This deck holds a servo's motor and gears in line. Its underside is height zero; y counts from the middle.

- Case: recess 18.3 x 38.6, 2.9 deep. An O-ring of 0.6 cord lies round the deck, in a rebate 0.43 deep at the recess's mouth. The cover, 17.7 x 38.0 inside, presses at 4.0 on the corners and on both sides of each screw at x ±8. Screws pass at ±8, -3.1 and ±7.15, ±17.3.
- Motor below, y 9.3: boss 5 x 0.8, M1.6 threads at x ±5.5. Its pinion, radius 2.1, ends at 2.9 and meshes with a wheel of radius 7.5 at y 0.3, heights 1.7 to 2.5.
- That wheel's 2 mm pin stands in a 3.6 mm bush.
- A second 2 mm pin, at y 9.3, starts at 4.0. Its gear rests at 6.3; a skirt, 7.5 bore, hangs to 2.75.
- Output bearing, y -10.2: 6 bore, 3.5 wide, from 2.8, with 430 N sideways.
- Sensor below: 10 mm body, ears at x ±6.7 and 1.5 below its mounting face, 3 mm shaft upward.

Greased, up to 70 °C. 30,000 a year.

The hardest duty is 430 N on the output bearing, with a shaft passing through its support. A hollow spigot, 5.98 outside and 3.2 inside, takes it. The load acts 1.75 mm above the shoulder, so bending is 430 x 1.75/19.3 = 39 MPa, which PA6-GF30 carries. The floor is 2.5 thick round the spigot and 1.4 elsewhere. The wheel at y 0.3 has to drop in past the spigot, so its pocket cuts away the shoulder and the thick floor on that side, down to 1.4, and takes 0.15 off the spigot. That raises the bending to 430 x 1.75/18.6 = 40 MPa, which the nylon still carries.

Over the motor pinion stands a hood of 3.4 radius, which clears the gear's skirt by 0.35. The second pin's socket is in a boss on top of the hood. A round pocket for the wheel cuts into the hood's side, so pinion and wheel can mesh.

The plate nests in the case with 0.05 of play a side, and a thin rim on it locates the cover. Underneath, a ring 1.5 high centres the sensor and stiffens the floor. Moulding puts all these axes in one piece, so their distances come from the tool.

The part in build123d (millimetres):

```python
"""Gear deck. Heights here count from the servo's underside, so the deck's own underside, the brief's zero, is at 22.9."""

import math
from collections import namedtuple
from build123d import *

WIDTH = 20.2
LENGTH = 40.5
CASE_TOP = 25.8
DRAFT = 1.0
OUTPUT_Y = -10.2
LAST_MESH, OTHER_MESHES = 10.5, 9.0  # centre distances
CENTRE_Y = OUTPUT_Y + LAST_MESH
MOTOR_Y = CENTRE_Y + OTHER_MESHES
SIDE_X = 8.0
SIDE_Y = -3.1
SIDE_HOLE = 1.7
WIDE_HOLE = 2.0  # for screws that only pass by
LONG_X = 7.15
LONG_Y = 17.3
LONG_PILOT = 1.35
LONG_RECESS = 3.5
POST_R = 1.8
SIDE_SCREWS = [(side * SIDE_X, SIDE_Y) for side in (-1, 1)]
LONG_SCREWS = [(side * LONG_X, end * LONG_Y) for end in (-1, 1) for side in (-1, 1)]
NEST_WIDTH, NEST_LENGTH, NEST_R, NEST_DEPTH, NEST_PLAY = 18.3, 38.6, 1.3, 2.9, 0.1
DECK_BOTTOM = CASE_TOP - NEST_DEPTH
DECK_TOP, LEDGE_TOP, RIM_TOP, RIM_WALL, RIM_PLAY, DECK_CHAMFER = 24.3, 25.75, 26.9, 0.85, 0.03, 0.2
SEAT_PLAY, WHEEL_ROOM, HOOD_SLIT = 0.1, 0.15, 1.2
HOOD_R, HOOD_CEILING, HOOD_TOP, HOOD_BOSS_R, HOOD_BOSS_TOP = 3.4, 26.1, 27.1, 2.0, 29.2
PAD_TOP, COLLAR_R, ROOT_R = 25.4, 3.8, 0.15  # the floor is 2.5 thick round the output bearing's spigot, save in the wheel's pocket
POT_RING_WALL, POT_RING_HEIGHT, HEAD_SINK = 1.2, 1.5, 0.3
INNER_R, GEAR_ROOM_INSET = 0.3, 0.3
CHANNEL_WIDTH = 1.8
Gear = namedtuple("Gear", "module teeth angle shift backlash addendum", defaults=[1.0])
FIRST_WHEEL = Gear(0.3, 49, 20, -0.5, 0.05)
BREAK = 0.1
PIN_D = 2.0
REAR_PIN = 9.8
PIN_TOP = 36.7
BUSH_D = 3.6
BUSH_PRESS = 0.03
LOWER_BEARING = (6, 13, 3.5)
SLIP = 0.02
OUTPUT_Z = 25.7
LEAD_IN = 0.3
MOTOR_BOSS_D = 5.0
MOTOR_BOSS = 0.8
MOTOR_SCREW_X = 5.5
MOTOR_HOLE = 1.8
POT_D = 10.0
POT_SHAFT = 3.0
POT_SCREW_X = 6.7
POT_EAR = 3.4
BASE = (Align.CENTER, Align.CENTER, Align.MIN)
HANG = (Align.CENTER, Align.CENTER, Align.MAX)


def level(z):
    return Plane.XY.offset(z)


def tip_r(gear):
    return gear.module * (gear.teeth / 2 + gear.addendum + gear.shift)


def half_section(points):
    """A turned piece's half section through (radius, height) points."""
    with BuildSketch(Plane.XZ) as section:
        with BuildLine():
            Polyline(points, close=True)
        make_face()
    return section.sketch


def side_slots(width):
    """Round-ended slots from the two side screws out through the side walls."""
    with BuildSketch() as slots:
        with Locations([(x + math.copysign(width, x), y) for x, y in SIDE_SCREWS]):
            SlotCenterToCenter(2 * width, width)
    return slots.sketch


def nest_outline(inset=0.0):
    """The outline of the case's recess, drawn in by inset."""
    with BuildSketch() as outline:
        RectangleRounded(NEST_WIDTH - 2 * inset, NEST_LENGTH - 2 * inset, max(NEST_R - inset, 0.5))
    return outline.sketch


def hood_room():
    """The seat of the motor's boss, and the room for its pinion under the hood."""
    seat, top = (MOTOR_BOSS_D + SEAT_PLAY) / 2, HOOD_CEILING - DECK_BOTTOM
    with BuildPart() as room:
        revolve(half_section([(0, 0), (seat + 0.3, 0), (seat, 0.3), (seat, MOTOR_BOSS), (seat - 0.13, top), (0, top)]), Axis.Z)
    return room.part


pot_screws = [(side * POT_SCREW_X, OUTPUT_Y) for side in (-1, 1)]
spigot, spigot_top = (LOWER_BEARING[0] - SLIP) / 2, OUTPUT_Z + LOWER_BEARING[2] - BREAK
rim, wheel = GEAR_ROOM_INSET + RIM_PLAY, tip_r(FIRST_WHEEL) + WHEEL_ROOM
with BuildPart() as deck:
    # Plate: it nests in the middle case and backs the O-ring; the rim on it nests in the top cover
    with BuildSketch(level(DECK_BOTTOM)):
        add(nest_outline(NEST_PLAY / 2))
    extrude(amount=LEDGE_TOP - DECK_BOTTOM)
    with BuildSketch(level(LEDGE_TOP)):
        add(nest_outline(rim))
    extrude(amount=RIM_TOP - LEDGE_TOP, taper=DRAFT)
    chamfer(deck.edges().group_by(Axis.Z)[-1] + deck.edges().group_by(Axis.Z)[0], DECK_CHAMFER)
    with BuildPart(mode=Mode.SUBTRACT) as bays:
        with BuildSketch(level(DECK_TOP)):
            add(nest_outline(rim + RIM_WALL))
            with Locations(LONG_SCREWS):
                Circle(POST_R, mode=Mode.SUBTRACT)
        extrude(amount=RIM_TOP - DECK_TOP)
        fillet(bays.edges().group_by(Axis.Z)[0], INNER_R)
    # Thick floor, collar and spigot for the lower bearing; hood for the rear pin
    with BuildSketch(level(DECK_TOP)):
        add(nest_outline(rim))
        with Locations((0, SIDE_Y - WIDE_HOLE)):
            Rectangle(WIDTH, LENGTH, align=(Align.CENTER, Align.MAX), mode=Mode.INTERSECT)
    extrude(amount=PAD_TOP - DECK_TOP)
    with BuildPart(mode=Mode.PRIVATE) as post:
        revolve(half_section([(0, PAD_TOP), (COLLAR_R + OUTPUT_Z - PAD_TOP, PAD_TOP), (COLLAR_R, OUTPUT_Z), (spigot, OUTPUT_Z),
                              (spigot, spigot_top - LEAD_IN), (spigot - LEAD_IN, spigot_top), (0, spigot_top)]), Axis.Z)
        fillet(post.edges().filter_by(GeomType.CIRCLE).filter_by_position(Axis.Z, OUTPUT_Z, OUTPUT_Z).sort_by(SortBy.RADIUS)[0], ROOT_R)
    with Locations((0, OUTPUT_Y)):
        add(post.part)
    with Locations((0, MOTOR_Y, DECK_TOP)):
        Cylinder(HOOD_R, HOOD_TOP - DECK_TOP, align=BASE)
        Cylinder(HOOD_BOSS_R, HOOD_BOSS_TOP - DECK_TOP, align=BASE)
    # Room for the first wheel
    with BuildPart(mode=Mode.SUBTRACT) as wheel_room:
        with Locations((0, CENTRE_Y, DECK_TOP)):
            Cone(wheel, wheel + 0.05, HOOD_BOSS_TOP + BREAK - DECK_TOP, align=BASE)
        fillet(wheel_room.edges().group_by(Axis.Z)[0], INNER_R)
    # The rear pin's socket is open toward the wheel, where it bears no load
    with Locations((0, MOTOR_Y, HOOD_BOSS_TOP)):
        Box(HOOD_SLIT, HOOD_BOSS_R, HOOD_BOSS_TOP - PIN_TOP + REAR_PIN, align=(Align.CENTER, Align.MAX, Align.MAX), mode=Mode.SUBTRACT)
    # Ring that centres the potentiometer and stiffens the floor, with a boss for each of its ears
    with BuildSketch(level(DECK_BOTTOM)):
        with Locations(pot_screws):
            Circle(POT_EAR / 2)
        with Locations((0, OUTPUT_Y)):
            Circle(POT_D / 2 + SEAT_PLAY + POT_RING_WALL)
            Circle(POT_D / 2 + SEAT_PLAY, mode=Mode.SUBTRACT)
    extrude(amount=-POT_RING_HEIGHT)
    # Holes
    with Locations((0, MOTOR_Y, DECK_BOTTOM)):
        add(hood_room(), mode=Mode.SUBTRACT)
    with Locations((0, MOTOR_Y, DECK_TOP)), GridLocations(2 * MOTOR_SCREW_X, 0, 2, 1):
        CounterBoreHole(MOTOR_HOLE / 2, LONG_RECESS / 2, HEAD_SINK)
    with Locations((0, MOTOR_Y, HOOD_BOSS_TOP)):
        Cylinder(PIN_D / 2, HOOD_BOSS_TOP - PIN_TOP + REAR_PIN, align=HANG, mode=Mode.SUBTRACT)
    with Locations((0, CENTRE_Y, DECK_TOP)):
        Cylinder((BUSH_D - BUSH_PRESS) / 2, DECK_TOP - DECK_BOTTOM, align=HANG, mode=Mode.SUBTRACT)
        Cone(BUSH_D / 2 - BREAK, BUSH_D / 2 + BREAK, 2 * BREAK, align=HANG, mode=Mode.SUBTRACT)
    for places, d in (([(0, OUTPUT_Y)], POT_SHAFT + 0.2), (pot_screws, LONG_PILOT), (LONG_SCREWS, WIDE_HOLE), (SIDE_SCREWS, SIDE_HOLE)):
        with Locations(level(spigot_top)), Locations(places):
            Hole(d / 2)
    # Above the O-ring the rim is open at the top screws
    with BuildSketch(level(LEDGE_TOP)):
        add(side_slots(CHANNEL_WIDTH))
    extrude(amount=RIM_TOP - LEDGE_TOP, mode=Mode.SUBTRACT)

result = deck.part
```
